Keep the welding current out of the robot: the torch body is live, its clamp is not, and your part sits between them. It stays on the body for good.

Datum is the clamp's rear edge, distances run forward along the torch. The clamp's bore is 34 mm and 56 long. The brass body is 22 mm thick up to 9 mm, then 26 mm up to 43 mm. A union nut, 31 mm across in an insulating shell, starts at 45 mm and must turn freely. At 4.5 mm a steel pin of 4 mm stands 2.5 mm into the clamp's bore, and it has to fix the torch's angle. The slot that sets the neck's angle is in the body's front end, opposite this pin.

A hit on the nozzle puts 1.1 N m of twist on the joint. The body runs hot at 200 A, and the clamp squeezes hard. We need 300 a year.

It must insulate, stand heat and not creep under the clamp. Phenolic laminate does all three, where a common thermoplastic would slowly yield. It is turned from rod and glued to the body, in a jig that holds the pin's hole opposite the neck's slot, since both parts are round and nothing else sets that angle.

The outside is 34 mm. The bore steps from 22.1 to 26.1 mm at 9 mm, so the body's shoulder sets the position along the torch. The wall is 3.95 mm over the thick part. At 44 mm the bush ends 1 mm past the body's shoulder and 1 mm short of the nut.

The pin's hole lies in the rear part, where the wall is 5.95 mm. It is blind, 3 mm deep, and its drill point goes 1.2 mm further, which leaves 1.7 mm over the live brass. Drilling deeper would eat that. The twist puts about 70 N on the pin, some 7 MPa on the laminate.

CAD program (OpenSCAD, mm):

```openscad
// Torch bush. Insulates the torch from its clamp. The torch points along +z; the clamp's rear edge is at z = 186.

$fn = 96;
eps = 0.01;

LEAD_IN = 0.5;  // chamfer on the turned ends and the bore's shoulder

CLAMP_X = [186, 242];
CLAMP_BORE = 34;
CLAMP_MIDDLE = (CLAMP_X[0] + CLAMP_X[1]) / 2;
TORCH_PIN = [4, 14];
TORCH_PIN_PLAY = 0.05;
KEY_H = 2.5;
SADDLE_PINS = 47;  // distance between the pins
BODY_D = 26;
BODY_END_D = 22;
BODY_WAIST = [195, 229];

BUSH_R = CLAMP_BORE / 2;
BUSH_END = BODY_WAIST[1] + 1;
END_R = (BODY_END_D + 0.1) / 2;
BODY_R = (BODY_D + 0.1) / 2;
KEY_HOLE_D = TORCH_PIN[0] + TORCH_PIN_PLAY;
KEY_HOLE_DEPTH = KEY_H + 0.5;

module turned_bush() {
    rotate_extrude()
        polygon([
            // outside
            [BUSH_R - LEAD_IN, CLAMP_X[0]],
            [BUSH_R, CLAMP_X[0] + LEAD_IN],
            [BUSH_R, BUSH_END - LEAD_IN],
            [BUSH_R - LEAD_IN, BUSH_END],
            // inside, with a lead-in at each mouth and shoulder
            [BODY_R + LEAD_IN, BUSH_END],
            [BODY_R, BUSH_END - LEAD_IN],
            [BODY_R, BODY_WAIST[0]],
            [END_R + LEAD_IN, BODY_WAIST[0]],
            [END_R, BODY_WAIST[0] - LEAD_IN],
            [END_R, CLAMP_X[0] + LEAD_IN],
            [END_R + LEAD_IN, CLAMP_X[0]]
        ]);
}

// A blind hole down from z = 0
module key_hole() {
    rotate_extrude()
        polygon([
            [0, -KEY_HOLE_DEPTH - 0.3 * KEY_HOLE_D],  // the drill's point
            [KEY_HOLE_D / 2, -KEY_HOLE_DEPTH],
            [KEY_HOLE_D / 2, eps],
            [0, eps]
        ]);
}

difference() {
    turned_bush();
    translate([0, -BUSH_R, CLAMP_MIDDLE - SADDLE_PINS / 2])
        rotate([90, 0, 0])
            key_hole();
}
```
